Top plate of a throw-away slide for counting cells; it forms six separate sample spaces.

- Datum: leading end x = 0, centreline y = 0, floor z = 0.
- Floor: flat clear acrylic, 94.5 × 25 mm, corners R1. Pegs at (4, 8.5) and (90.5, 8.5) are 2 mm across at the foot, 0.4 high, tapered 10° a side.
- Seal each sample; no glue may touch it.
- Samples: 0.2 mm deep within 3%, 40 mm² covered, 20 µL dose, no spill at 25 µL. They fill unaided from a 0.9 mm pipette tip.
- Counter: optical axis on y = 0, 19.9 mm inside the slot's mouth; end stop 83.8 mm in. The user pushes by hand and must see each position.
- Height available: 1.5 mm.
- Load: 181 N·mm lengthwise bending, shared with the 1 mm floor.
- Light enters from above.
- Clear plastic needs 1 mm walls on our presses; no printing.
- 500,000 yearly.

Depth decides the count, so it is one ground step in the mould: chamber ceilings 0.2 mm above the lands that seat on the floor. The plate is clear acrylic, injection moulded, because it must weld to an acrylic floor.

Ridges round each chamber and inside the rim stand 0.1 mm beyond the lands and melt down to them, so the lands still set the depth. Most of the underside is relieved by 0.2 mm.

The stop puts the last chamber at x = 63.9. Chambers of 6 × 11.2 mm at 10.9 mm pitch leave room for separate ridges. Each has a half-round port, R2.7, and a 5.4 × 1.3 mm vent. That leaves about 48 mm² covered and 31 µL to the brim.

Grooves in the top, 19.9 mm behind each chamber, mark the positions without printing. A hole and a slot take the pegs with 0.05 mm a side across the plate.

The wall is 1 mm and 1.2 mm over the lands, but only 0.9 mm under the grooves and 0.7 mm over the peg holes, where filling is to be tested. Bending gives 10 MPa through port and vent; the port's corners see more and need testing.

The part in CadQuery (millimetres):

```python
"""Cover. Clear ceiling with the chambers, their ports and vents, and the weld ridges; z = 0 is the face of its lands."""

import cadquery as cq

LENGTH, WIDTH, CORNER_R = 94.5, 25, 1
WALL = 1
DEPTH = 0.2  # counting depth +-0.005, a step ground into the cover's mould
EDGE_DRAFT, CORE_DRAFT, STEP_DRAFT = 1, 3, 10
COVER_T = DEPTH + WALL
CHAMBERS, PITCH, FIRST_X = 6, 10.9, 9.4
CHAMBER_W, CHAMBER_L = 6, 11.2
CHAMBER_R = 0.3
CHAMBER_XS = [FIRST_X + i * PITCH for i in range(CHAMBERS)]
PORT_R, PORT_Y, PORT_CORNER_R = 2.7, 5.3, 0.3  # takes the end of a 20 or 200 uL pipette tip
VENT_W, VENT_L, VENT_Y, VENT_CORNER_R = 5.4, 1.3, -4.8, 0.4
LAND_W = 0.8  # hard stop that walls each chamber and forms the rim
RIDGE_W, RIDGE_H = 0.6, 0.3  # energy director of 90 degrees, as moulded
RIDGE_OFFSET = 1.6  # from chamber wall or edge; the room beside the ridge traps the melt
PEG_D, PEG_H, PEG_PLAY, SLOT_PLAY = 2, 0.4, 0.1, 0.4
PEG_INSET, BOSS_D = 4, 3.4
PEG_XS, PEG_Y = [PEG_INSET, LENGTH - PEG_INSET], WIDTH / 2 - PEG_INSET
TICK_W, TICK_L, TICK_Y, TICK_OFFSET = 0.4, 3, -10.9, 19.9
TICK_DEPTH, TICK_FLANK = 0.1, 45
TICK_XS = [x + TICK_OFFSET for x in CHAMBER_XS]


def outline(inset=0):
    return (
        cq.Sketch()
        .push([(LENGTH / 2, 0)])
        .rect(LENGTH - 2 * inset, WIDTH - 2 * inset)
        .reset()
        .vertices()
        .fillet(CORNER_R)
        .reset()
    )


def chambers(grow=0):
    return (
        cq.Sketch()
        .push([(x, 0) for x in CHAMBER_XS])
        .rect(CHAMBER_W + 2 * grow, CHAMBER_L + 2 * grow)
        .reset()
        .vertices()
        .fillet(CHAMBER_R + grow)
        .reset()
    )


def cover_outside():
    """The cover's top and edges, before it is cored from below."""
    body = cq.Workplane("XY").placeSketch(outline()).extrude(COVER_T, taper=EDGE_DRAFT)
    ticks = (
        cq.Workplane("XY", origin=(0, 0, COVER_T))
        .pushPoints([(x, TICK_Y) for x in TICK_XS])
        .rect(TICK_W, TICK_L)
        .extrude(-TICK_DEPTH, taper=TICK_FLANK)
    )
    return body.cut(ticks)


welded = True  # as in the finished slide; False gives the plate as moulded, with the ridges' tips

ceiling = cq.Workplane("XY", origin=(0, 0, DEPTH))
port = (
    cq.Sketch()
    .circle(PORT_R)
    .push([(0, PORT_R)])
    .rect(4 * PORT_R, 2 * PORT_R, mode="s")
    .reset()
    .vertices()
    .fillet(PORT_CORNER_R)
    .reset()
)
vent = cq.Sketch().rect(VENT_W, VENT_L).vertices().fillet(VENT_CORNER_R).reset()

cover = cover_outside()

# Relief inside the rim, so that melt, dust and ejector marks can't hold the plates apart
cover = cover.cut(cq.Workplane("XY").placeSketch(outline(LAND_W)).extrude(DEPTH, taper=STEP_DRAFT))

# Lands, and the chambers sunk in them
lands = ceiling.placeSketch(chambers(LAND_W)).extrude(-DEPTH, taper=STEP_DRAFT)
bosses = (
    ceiling.pushPoints([(x, PEG_Y) for x in PEG_XS])
    .circle(BOSS_D / 2)
    .extrude(-DEPTH, taper=STEP_DRAFT)
)
cover = cover.union(lands).union(bosses)
cover = cover.cut(cq.Workplane("XY").placeSketch(chambers()).extrude(DEPTH, taper=CORE_DRAFT))

# Ports and vents
ports = (
    ceiling.pushPoints([(x, PORT_Y) for x in CHAMBER_XS])
    .placeSketch(port)
    .extrude(WALL, taper=CORE_DRAFT)
)
vents = (
    ceiling.pushPoints([(x, VENT_Y) for x in CHAMBER_XS])
    .placeSketch(vent)
    .extrude(WALL, taper=CORE_DRAFT)
)
cover = cover.cut(ports).cut(vents)

# Hole and slot for the pegs
peg_hole = (
    cq.Workplane("XY")
    .pushPoints([(PEG_XS[0], PEG_Y)])
    .circle((PEG_D + PEG_PLAY) / 2)
    .extrude(PEG_H + PEG_PLAY, taper=STEP_DRAFT)
)
peg_slot = (
    cq.Workplane("XY")
    .pushPoints([(PEG_XS[1], PEG_Y)])
    .slot2D(PEG_D + SLOT_PLAY, PEG_D + PEG_PLAY)
    .extrude(PEG_H + PEG_PLAY, taper=STEP_DRAFT)
)
cover = cover.cut(peg_hole).cut(peg_slot)

# Weld ridges; welding takes off the tips that stand beyond the lands
for face in [*outline(RIDGE_OFFSET), *chambers(RIDGE_OFFSET)]:
    seam = face.outerWire()
    ridge = (
        cq.Workplane(cq.Plane(origin=seam.startPoint(), xDir=(0, 0, 1), normal=seam.tangentAt(0)))
        .polyline([(DEPTH, -RIDGE_W / 2), (DEPTH, RIDGE_W / 2), (DEPTH - RIDGE_H, 0)])
        .close()
        .sweep(seam)
    )
    cover = cover.union(ridge)
if welded:
    tips = cq.Workplane("XY", origin=(0, 0, -RIDGE_H)).box(
        LENGTH, WIDTH, RIDGE_H, centered=(False, True, False)
    )
    cover = cover.cut(tips)

result = cover
```
